On top of a reception robot's steel mast, one part joins neck, arms and mast. x runs sideways and y to the rear from the mast's axis.

- Below: the mast's head plate, 124 x 86 mm, with four M6 threads at 100 x 66 mm.
- Above: the neck's bearing housing, with a flange of 78 mm and four 4.5 mm holes on a 66 mm circle. Its lower bearing, 37 mm across, goes in from below after the housing is mounted, and a lead passes there too.
- Above, on each side: an arm's steel angle, 3 mm thick, flat out to x = 137, with 5.5 mm holes at x = 98 and 122, y = 30. It is screwed on from above, with no access below.
- Load: someone leans on an arm with 80 N, downward, 214 mm from the axis.
- Room: 286 x 100 mm.
- 150 a year.

All three neighbours have flat faces, so a flat plate does the job: 268 x 84 mm, laser-cut from 8 mm aluminium, tapped and anodised.

The arms' screws allow no nuts, and that sets the thickness. Eight millimetres gives their M5 threads 1.6 diameters of aluminium, and the housing's M4 screws, which reach 6 mm in, 1.5. Strength would ask for less. The load on the arm bends the plate at the edge of the mast's head with 80 x (214 - 62) = 12.2 N m; over a section modulus of 84 x 8²/6 = 896 mm³ that is 14 MPa.

The plate ends at x = 134, where the arm's angle is still flat, so it supports the foot almost to the bend. The hole in the middle is 42 mm, which lets the 37 mm bearing through from below and leaves the way open for the lead. Four 6.6 mm holes take the mast's screws.

The model, in FreeCAD:

```python
"""Shoulder plate."""

import math
import FreeCAD as App
import Part
from FreeCAD import Vector

SHOULDER_SCREWS = (100, 66)
SHOULDER_T = 8
SHOULDER_HALF = 143
SHOULDER_W = 84
ARM_BRACKET_SCREWS = ((98, 30), (122, 30))
HOUSING_PCD = 66


def sind(angle):
    return math.sin(math.radians(angle))


def grid(across, along):
    return [(x * across / 2, y * along / 2) for x in (-1, 1) for y in (-1, 1)]


def bolt_circle(diameter):
    return grid(diameter * sind(45), diameter * sind(45))


length = 2 * (SHOULDER_HALF - 9)
plate = Part.makeBox(length, SHOULDER_W, SHOULDER_T, Vector(-length / 2, -SHOULDER_W / 2, 0))
corners = [e for e in plate.Edges if abs(e.CenterOfMass.z - SHOULDER_T / 2) < 1e-6]
plate = plate.makeFillet(8, corners)

holes = [Part.makeCylinder(42 / 2, SHOULDER_T + 2, Vector(0, 0, -1))]
for places, d in ((grid(*SHOULDER_SCREWS), 6.6), (bolt_circle(HOUSING_PCD), 4), ([(side * x, y) for side in (1, -1) for x, y in ARM_BRACKET_SCREWS], 5)):
    for x, y in places:
        holes.append(Part.makeCylinder(d / 2, SHOULDER_T + 2, Vector(x, y, -1)))
plate = plate.cut(holes)

result = plate
Part.show(result)
```
